- Turns the tool in a drill's quill at 52 to 2,050 rpm. Torque: 2,200 W / 5.45 rad/s = 404 N m; thrust: 12 kN upward.
- Heights from the nose face:
- Tools have Morse 4 shanks (ISO 296), driven out by a drift through the quill's slot, centred at 117.5 mm.
- Taper roller bearings 32010 at 35 to 55 mm and 32007 at 344 to 362; an M35 × 1.5 nut above sets their play.
- Seals run on 58 mm at 25 to 33, and on 48 mm at 88 to 96.
- A fixed cap with a 60 mm bore begins at 15 mm.
- The quill's bore is 54 mm.
- Drive sleeve: involute spline, 28 teeth, module 1, pressure angle 20°, bore 27 mm, at 386 to 473 mm with the quill up. The quill travels 240 mm down.
- A 7.9 mm ejector rod comes from above, on a spring 12 mm wide.
- Coolant and chips at the nose. 300 a year.

Torque comes in at the thin end. Below the spline the shaft is 25.3 mm with an 8.2 mm bore for the ejector rod, and 404 N m twist it with 404,000 / 3,150 = 128 MPa. That, with a spline that slides under load, asks for 42CrMo4. The spindle is turned, splined, hardened, and ground on its bearing seats, where the seals run, and in the Morse socket.

The spline ends 678 mm above the nose, so 52 mm still engage at full stroke. There the flanks carry 404 / 0.014 = 29 kN over 28 × 1.5 × 52 mm², or 13 MPa.

From the nose the diameters only fall: 58, 50, 48, 40 and 35 mm. Seals, bearings and nut all go on from the top. But square steps up to 48 and 58 mm can cut the seals' lips. So the 48 mm step has a lead-in at 150 mm, 2 mm deep and 5 mm long. The same lip then crosses the drift slot and can sink 24 − √(24² − 6.1²) = 0.8 mm into it, so the slot's outer edges are rounded to 1 mm. The 58 mm step is the bearing's shoulder and stays square: its seal goes on over a thin tapered sleeve.

The nose is a 68 mm collar, 14 mm high. It covers the cap's 60 mm bore with 1 mm between them, and throws chips off before they reach the seal. The drift slot, 12.2 × 39 mm, cuts through the end of the Morse socket.

The part in build123d (millimetres):

```python
"""Spindle."""

from math import acos, cos, degrees, pi, radians, sin, tan
from build123d import *

CUT = Mode.SUBTRACT
RIGHT = (1, 0, 0)
BACK = (0, 1, 0)
UP = (0, 0, 1)
HERE = Location()


def at(x, y, z, way=UP):
    """A place whose z axis points that way; its x axis is the machine's x, or y if it points sideways."""
    return Location(Plane((x, y, z), x_dir=BACK if way[0] else RIGHT, z_dir=way))


def polar(r, angle, centre=(0, 0)):
    return centre[0] + r * cos(radians(angle)), centre[1] + r * sin(radians(angle))


def seat_for(bearing):
    return BEARINGS[bearing][0] + SEAT


RUN = 0.05
SEAT = 0.012
BACKLASH = 0.1
BEARINGS = {"6002": (15, 32, 9), "6004": (20, 42, 12), "6005": (25, 47, 12), "6006": (30, 55, 13), "6008": (40, 68, 15), "6009": (45, 75, 16),
            "6202": (15, 35, 11), "6205": (25, 52, 15), "7202": (15, 35, 11), "3203": (17, 40, 17.5), "32007": (35, 62, 18), "32010": (50, 80, 20)}
QUILL_D = 92
SPINDLE_LENGTH = 680
MORSE_D, MORSE_TAPER, MORSE_DEPTH = 31.267, 1 / 19.254, 107  # Morse 4 socket, ISO 296
NOSE_D, NOSE_H, DRIFT_SLOT = 68, 14, (39, 12.2)
NOSE_BEARING_Z = 35
TAIL_BEARING_Z = 344
NOSE_SEAL = (58, 72, 8)
SPINDLE_THREAD = (35, TAIL_BEARING_Z + 15, TAIL_BEARING_Z + 30)
DRIFT_AT = at(0, 0, 117.5, RIGHT)
EJECTOR_BORE = 8.2
EJECTOR_SEAT = (13, SPINDLE_LENGTH - 20)
QUILL_SEAL = (48, 62, 8)
SEAL_LEAD, SLOT_EDGE = (150, 2, 5), 1  # the cone that leads the quill seal's lip onto its seat: top, depth and length; the radius of the drift slot's outer edges, which the lip crosses
SPLINE_M = 1
SPINDLE_SPLINE = 28


def listed(places):
    return [places] if isinstance(places, Location) else list(places)


def outline(points, r=0):
    """A polygon as a sketch; a third number rounds that corner, r all the others."""
    if sum(a[0] * b[1] - a[1] * b[0] for a, b in zip(points, [*points[1:], points[0]])) < 0:
        points = points[::-1]
    with BuildSketch() as sketch:
        Polygon(*[p[:2] for p in points], align=None)
        for p in points:
            if radius := p[2] if len(p) > 2 else r:
                fillet(sketch.vertices().sort_by_distance((*p[:2], 0))[0], radius)
    return sketch.sketch


def prism(section, z0, z1, places=HERE, mode=Mode.ADD, r=0):
    """Extrudes a sketch, or a list of corners, from z0 to z1 at each place."""
    section = outline(section, r) if isinstance(section, list) else section
    with BuildPart() as tool:
        extrude(Pos(0, 0, z0) * section, z1 - z0, dir=UP)
    add([p * s for p in listed(places) for s in tool.solids()], mode=mode)


def spun(points, places=HERE, mode=Mode.ADD):
    """Revolves a section of (radius, z) corners about the z axis of each place."""
    with BuildPart() as tool:
        revolve(Plane.XZ * outline(points), Axis.Z)
    add([p * tool.part for p in listed(places)], mode=mode)


def disc(d, z0, z1, places=HERE, mode=Mode.ADD):
    with Locations(*[p * Pos(0, 0, (z0 + z1) / 2) for p in listed(places)]):
        Cylinder(d / 2, abs(z1 - z0), mode=mode)


def bore(d, z0, z1, places=HERE):
    disc(d, z0, z1, places, CUT)


def turned(z0, steps, places=HERE, edge=0.5):
    """A stepped round from z0: each step is a diameter and the z at which it ends. Both ends are chamfered."""
    points, z = [], z0
    for d, end in steps:
        points += [(d / 2, z), (d / 2, end)]
        z = end
    first, last = points[0][0], points[-1][0]
    spun([(0, z0), (first - edge, z0), (first, z0 + edge), *points[1:-1], (last, z - edge), (last - edge, z), (0, z)], places)


def slot(length, width):
    with BuildSketch() as sketch:
        SlotOverall(length, width, rotation=90)
    return sketch.sketch


def spline_section(teeth, hub=False):
    with BuildSketch() as sketch:
        add(gear_section(SPLINE_M, teeth, shift=RUN * hub, backlash=RUN * (not hub)))
        if hub:
            Circle(spline_bore(teeth) / 2)
    return sketch.sketch


def spline_bore(teeth):
    return SPLINE_M * (teeth - 1)


def spline_root(teeth):
    return SPLINE_M * (teeth - 2.5)


def involute(m, teeth, shift, backlash, tip):
    """The root radius of teeth of 20 degrees, and three points of a flank: radius, and angle from the tooth's middle."""
    pressure, pitch = radians(20), m * teeth / 2
    base, root = pitch * cos(pressure), pitch - m * (1.25 - shift)
    at_base = (m * (pi / 2 + 2 * shift * tan(pressure)) - backlash) / (2 * pitch) + tan(pressure) - pressure
    start = max(base, root)
    flank = [(r, degrees(at_base - tan(acos(base / r)) + acos(base / r))) for r in (start, 0.55 * start + 0.45 * tip, tip)]
    if start - root < 0.2:
        flank[0] = (root, flank[0][1])
    return root, flank


def gear_section(m, teeth, phase=0, shift=0, backlash=BACKLASH):
    """Involute teeth, 2.25 modules deep; the middle of one lies at the angle phase."""
    root, flank = involute(m, teeth, shift, backlash, m * teeth / 2 + m * (1 + shift))
    with BuildSketch() as sketch:
        edges = []
        for k in range(teeth):
            middle = phase + k * 360 / teeth
            rising, falling = ([polar(r, middle + side * a) for r, a in flank] for side in (-1, 1))
            feet = [polar(root, middle + a) for a in (-flank[0][1], flank[0][1], 360 / teeth - flank[0][1])]
            edges += [Edge.make_three_point_arc(*rising), Edge.make_line(rising[2], falling[2]), Edge.make_three_point_arc(*falling), Edge.make_line(feet[1], feet[2])]
            if flank[0][0] > root:
                edges += [Edge.make_line(feet[0], rising[0]), Edge.make_line(falling[0], feet[1])]
        add(Face(Wire(edges)))
    return sketch.sketch


def drift_slot(width):
    prism(slot(DRIFT_SLOT[0], width), -QUILL_D, QUILL_D, DRIFT_AT, CUT)


mouth, floor = MORSE_D / 2, (MORSE_D - MORSE_TAPER * MORSE_DEPTH) / 2
seat, (top, deep, long) = QUILL_SEAL[0] / 2, SEAL_LEAD
with BuildPart() as part:
    turned(0, [(NOSE_D, NOSE_H), (NOSE_SEAL[0], NOSE_BEARING_Z), (seat_for("32010"), NOSE_BEARING_Z + 22), (QUILL_SEAL[0], top), (40, TAIL_BEARING_Z - 4),
               (seat_for("32007"), SPINDLE_THREAD[1]), SPINDLE_THREAD[::2], (spline_root(SPINDLE_SPLINE) - 0.2, SPINDLE_LENGTH)], Rot(0, 0, 90), edge=1)  # the seam of its faces lies clear of the drift slot
    spun([(seat + deep, top - 2 * long), (seat + deep, top + long / 2), (seat - 1.5 * deep, top + long / 2)], mode=CUT)  # lead-in for the quill seal
    prism(spline_section(SPINDLE_SPLINE), SPINDLE_THREAD[2] + 16, SPINDLE_LENGTH - 2)
    spun([(0, 0), (mouth, 0), (floor, MORSE_DEPTH), (0, MORSE_DEPTH)], mode=CUT)  # Morse 4
    drift_slot(DRIFT_SLOT[1])
    fillet(part.edges().filter_by(lambda edge: abs((edge @ 0.5).X) > 20 and abs((edge @ 0.5).Z - DRIFT_AT.position.Z) < 20), SLOT_EDGE)  # its outer edges
    bore(EJECTOR_BORE, MORSE_DEPTH, SPINDLE_LENGTH)  # for the ejector rod
    bore(*EJECTOR_SEAT, SPINDLE_LENGTH)

result = part.part
```
